Rear half of a toy robot's pelvis, closed last over the leg linkage. Datum: hip axis and seam plane; y is rearward, z up, x from the middle. Sizes in mm.

- Hip shaft: 5 dia on the datum. Link shaft: 5 dia at y -9.5, z -10.5. Both lie in front-half slots that open rearward, and must be kept in.
- Rocker: 2.8 thick, centred at y 11.5, bore 5.15; it turns about y. A front tube, bore 5.3, ends at y 9.9. Pivot load 22 N.
- Centring spring: 3.6 dia, 10 long, centred at y 13, z 11; this half holds its rear side, up to 7.5 N.
- Hip journals: 13 dia through both flanks; thigh faces at x ±19.9.
- Front screw bosses: 4.6 dia, x ±18.5, z 19.6, ending at y -8.
- Torso socket above z 24: x ±24.6, y to 17.4; wires and arm links pass.
- 100,000 a year.

Closing this half should finish the linkage without loose retainers, so each inner feature does a holding job. It is one ABS moulding with 1.6 mm walls, drawn rearward off its core.

A 5 mm post carries the rocker against a shoulder at y 13.1, which leaves 0.2 mm on each of its faces. The post runs on into the front tube and ends 0.05 mm from the hip shaft, which it keeps in its slot. Bending at the shoulder is 22 N × 1.6 mm = 35 N mm, about 3 MPa.

Two tongues, 1.2 mm thick, cross the seam and stop 0.05 mm behind the link shaft. A walled window, 10 × 4 mm and 1.9 mm deep, takes the rear half of the centring spring and bears on its ends.

Beside the thighs the flanks stay within x 19.3, clear of them, and have half of each 13.2 mm hip bore. Two sleeves reach forward over the front bosses and sink the screw heads from behind. The top is open for wires and arm links.

The part in CadQuery (millimetres):

```python
"""Pelvis rear. Its post carries the rocker, its window the centring spring, and its tongues shut the link shaft's slots.

Here z counts from the floor, so the hip axis lies at z 154; x and y are the brief's."""

import math
import cadquery as cq

WALL = 1.6
DRAFT = 0.7  # degrees on bosses, ribs and bores
PLAY = 0.2
RUN = 0.15  # play of a moulded journal or spigot
DEEP = 45  # a boss or rib this long is sure to reach the shell
HIP_PIN = 5
SCREW_SIZE, SCREW_BOSS, SCREW_WELL = 2.3, 4.6, 5.0
SPIGOT = 0.8  # a screw boss enters the other half this far
HIP_Z = 154
THIGH_LINK_TOP = (-9.5, -10.5)  # on the pelvis, from the hip
HIP_HUB = 13
PELVIS_ROWS = [(138.4, 15.6, 13.5), (145, 18.7, 17.4), (153, 19.3, 19), (171, 19.3, 17.5)]  # (z, half width, depth)
BELT_ROWS = [(167.3, 26, 18.6), (171, 27.2, 19), (173.3, 25, 18), (180.2, 24.2, 17)]
WAIST_OPENING = [(19.6, -15), (20.2, 0), (19.6, 12.5)]  # (x, y)
WAIST_CORNER = 8
PELVIS_SCREWS, PELVIS_JOINT = [(-18.5, 173.6), (18.5, 173.6)], -8
ROCKER_Y = 11.5
ROCKER_THICK = 2.8
ROCKER_TAIL = 11
ROCKER_POST = 5
CENTRING_SPRING = 3.6
CENTRING_WINDOW = 10
CENTRING_Y, CENTRING_Z = ROCKER_Y + (ROCKER_THICK + PLAY) / 2, HIP_Z + ROCKER_TAIL


def tan(angle):
    return math.tan(math.radians(angle))


def taper(length):
    """What a diameter gains by draft over that length."""
    return 2 * abs(length) * tan(DRAFT)


def even_section(at, half, *corners):
    """A section that is the same left and right: its half width at the seam, then corners (across, up, blend) to the middle."""
    right = [(half, 0, 0), *corners]
    return at, [(-u, v, r) for u, v, r in right if u] + right[::-1]


def pole_curve(poles):
    """The clamped uniform cubic B-spline of at least seven poles, drawn through its knots."""
    p = poles
    points = [p[0], p[1] * (1 / 4) + p[2] * (7 / 12) + p[3] * (1 / 6)]
    points += [(p[k] + p[k + 1] * 4 + p[k + 2]) * (1 / 6) for k in range(2, len(p) - 4)]
    points += [p[-2] * (1 / 4) + p[-3] * (7 / 12) + p[-4] * (1 / 6), p[-1]]
    tangents = [(p[1] - p[0]) * 3, (p[-1] - p[-2]) * 3]
    return cq.Edge.makeSpline(points, tangents=tangents, parameters=[float(k) for k in range(len(points))], scale=False)


def chord(curve):
    """The straight line on the seam plane that closes a section."""
    return cq.Edge.makeLine(curve.positionAt(0), curve.positionAt(1))


def wall_faces(curves):
    """The outer wall through curves: ruled between two, smooth through more."""
    if len(curves) == 2:
        return [cq.Face.makeRuledSurface(*curves)]
    body = cq.Solid.makeLoft([cq.Wire.assembleEdges([c, chord(c)]) for c in curves])
    return [face for face in body.Faces() if face.geomType() != "PLANE" and face.Center().y > 1]


def skin(rows, inset=0.0, creases=(), lean=2, through=False):
    """A half body lofted through rows, standing on its seam plane; inset shrinks it by a wall.

    It is smooth but for the rows named in creases. Its ends lean in by lean degrees; with through its top stays open."""
    slope = {0: tan(lean), len(rows) - 1: -tan(lean)}
    net = [[cq.Vector(u, v, at + slope.get(i, 0) * v) for u, v, _ in points] for i, (at, points) in enumerate(rows)]
    count, width = len(net), len(net[0])
    facing = {
        (i, j): (net[i + 1][j + 1] - net[i][j]).cross(net[i + 1][j] - net[i][j + 1]).normalized()
        for i in range(count - 1)
        for j in range(width - 1)
    }

    def sunk(i, j):
        normals = [facing[k, m] for k in (i - 1, i) for m in (j - 1, j) if (k, m) in facing]
        end = inset if i == 0 or through else -inset
        move = cq.Vector(0, 0, 0)
        for _ in range(25):
            short = [inset - n.dot(move) for n in normals]
            step = sum((n * s for n, s in zip(normals, short)), cq.Vector(0, 0, 0)) * (1 / len(normals))
            x, y, z = (move + step).toTuple()
            if j in (0, width - 1):
                y = 0.0
            if i in slope:
                z = end + slope[i] * y
            move = cq.Vector(x, y, z)
        return net[i][j] + move

    def curve(i):
        points = [sunk(i, j) for j in range(width)] if inset else net[i]
        poles = []
        for j, (point, (*_, blend)) in enumerate(zip(points, rows[i][1])):
            if blend:
                before, after = points[j - 1] - point, points[j + 1] - point
                back = min(max(blend - 0.5 * inset, 0.4 * blend), 0.4 * before.Length, 0.4 * after.Length)
                poles += [point + before.normalized() * back, point, point + after.normalized() * back]
            else:
                poles.append(point)
        return pole_curve(poles)

    curves, breaks = [curve(i) for i in range(count)], [0, *creases, count - 1]
    walls = [face for a, b in zip(breaks, breaks[1:]) for face in wall_faces(curves[a : b + 1])]
    chords = [chord(c) for c in (curves[0], curves[-1])]
    ends = [cq.Face.makeFromWires(cq.Wire.assembleEdges([c, line])) for c, line in zip((curves[0], curves[-1]), chords)]
    seam = [edge for face in walls for edge in face.Edges() if abs(edge.positionAt(0.5).y) < 1e-4]
    base = cq.Face.makeFromWires(cq.Wire.assembleEdges([*seam, *chords]))
    return cq.Workplane(obj=cq.Solid.makeSolid(cq.Shell.makeShell([*walls, *ends, base])).fix())


def trunk_skin(rows, inset=0.0, square=0.78, **how):
    sections = [
        even_section(z, half, (half - 0.02 * deep, 0.62 * deep, 4), (square * half, 0.9 * deep, 5), (0.35 * half, deep, 0), (0, deep, 0))
        for z, half, deep in rows
    ]
    return skin(sections, inset, **how)


def pelvis_form(inset=0.0):
    """Crotch, belt and waist."""
    crotch = trunk_skin(PELVIS_ROWS, inset, 0.84, creases=(2,), through=inset > 0)
    return crotch.union(trunk_skin(BELT_ROWS, inset, creases=(1, 2), lean=1))


def turned(at, *steps):
    """A body of revolution along y at (x, z), with the closed profile steps (y, diameter)."""
    x, z = at
    return cq.Workplane("XY", origin=(x, 0, z)).polyline([(d / 2, y) for y, d in steps]).close().revolve(360, (0, 0, 0), (0, 1, 0))


def rib(at, width, height, start, end):
    """A block along y at (x, z), which widens from start to end by draft."""
    x, z = at
    gain = taper(end - start)
    return (
        cq.Workplane("XZ", origin=(x, start, z))
        .rect(width, height)
        .workplane(offset=start - end)
        .rect(width + gain, height + gain)
        .loft(ruled=True)
    )


def screw_sleeve(at, joint):
    """The sleeve round a screw's well; the other half's boss meets it at joint."""
    start, end, diameter = joint - SPIGOT, joint + DEEP, SCREW_WELL + 2.3
    return turned(at, (start, 0), (start, diameter), (end, diameter + taper(end - start)), (end, 0))


def screw_well(at, joint):
    """Socket for the boss, clearance hole, and the well in which the head sinks."""
    socket, hole = SCREW_BOSS + RUN, SCREW_SIZE + 0.3
    return turned(
        at,
        (joint - SPIGOT - 0.01, 0),
        (joint - SPIGOT - 0.01, socket + 0.3),
        (joint - SPIGOT + 0.3, socket),
        (joint, socket),
        (joint, hole),
        (joint + WALL, hole),
        (joint + WALL, SCREW_WELL),
        (joint + DEEP, SCREW_WELL + taper(DEEP)),
        (joint + DEEP, 0),
    )


shoulder = ROCKER_Y + ROCKER_THICK / 2 + PLAY
z, half = HIP_Z + THIGH_LINK_TOP[1], HIP_PIN / 2
window_height = CENTRING_SPRING + 2 * PLAY

pivot = turned(
    (0, HIP_Z),
    (half + 0.05, 1.9),
    (22, 1.5),
    (22, 8.2),
    (shoulder, 8),
    (shoulder, ROCKER_POST),
    (half + 0.35, ROCKER_POST - 0.25),
    (half + 0.05, ROCKER_POST - 0.8),
)
window = (
    cq.Workplane("XZ", origin=(0, shoulder - 1, CENTRING_Z))
    .rect(CENTRING_WINDOW, window_height)
    .extrude(-(CENTRING_Y + CENTRING_SPRING / 2 + PLAY - (shoulder - 1)))
)
frame = rib((0, CENTRING_Z), CENTRING_WINDOW + 2.4, window_height + 2.4, shoulder, 22).cut(window)

fittings = pivot.union(frame)
tip = THIGH_LINK_TOP[0] + half + 0.05
for sign in (1, -1):
    fittings = fittings.union(rib((sign * 16, z), 1.2, HIP_PIN - 0.2, tip, tip + DEEP))
for at in PELVIS_SCREWS:
    fittings = fittings.union(screw_sleeve(at, PELVIS_JOINT))

# the shell with its bosses and ribs, some of which stand out past the seam
past_seam = cq.Workplane("XZ", origin=(0, 0, HIP_Z)).rect(80, 80).extrude(20)
pelvis = pelvis_form().cut(pelvis_form(WALL).cut(fittings)).union(fittings.intersect(past_seam))

# waist opening
waist = (
    cq.Workplane("XY", origin=(0, 0, BELT_ROWS[-1][0] - WALL - 0.7))
    .polyline(WAIST_OPENING + [(-x, y) for x, y in WAIST_OPENING[::-1]])
    .close()
    .extrude(WALL + 1)
    .edges("|Z")
    .edges("<Y or >Y")
    .fillet(WAIST_CORNER)
)
pelvis = pelvis.cut(waist)

# hips
for sign in (1, -1):
    hip = cq.Workplane("YZ", origin=(sign * 16.5, 0, HIP_Z)).circle((HIP_HUB + 0.2) / 2).extrude(sign * 8.5)
    pelvis = pelvis.cut(hip)

for at in PELVIS_SCREWS:
    pelvis = pelvis.cut(screw_well(at, PELVIS_JOINT))

result = pelvis
```
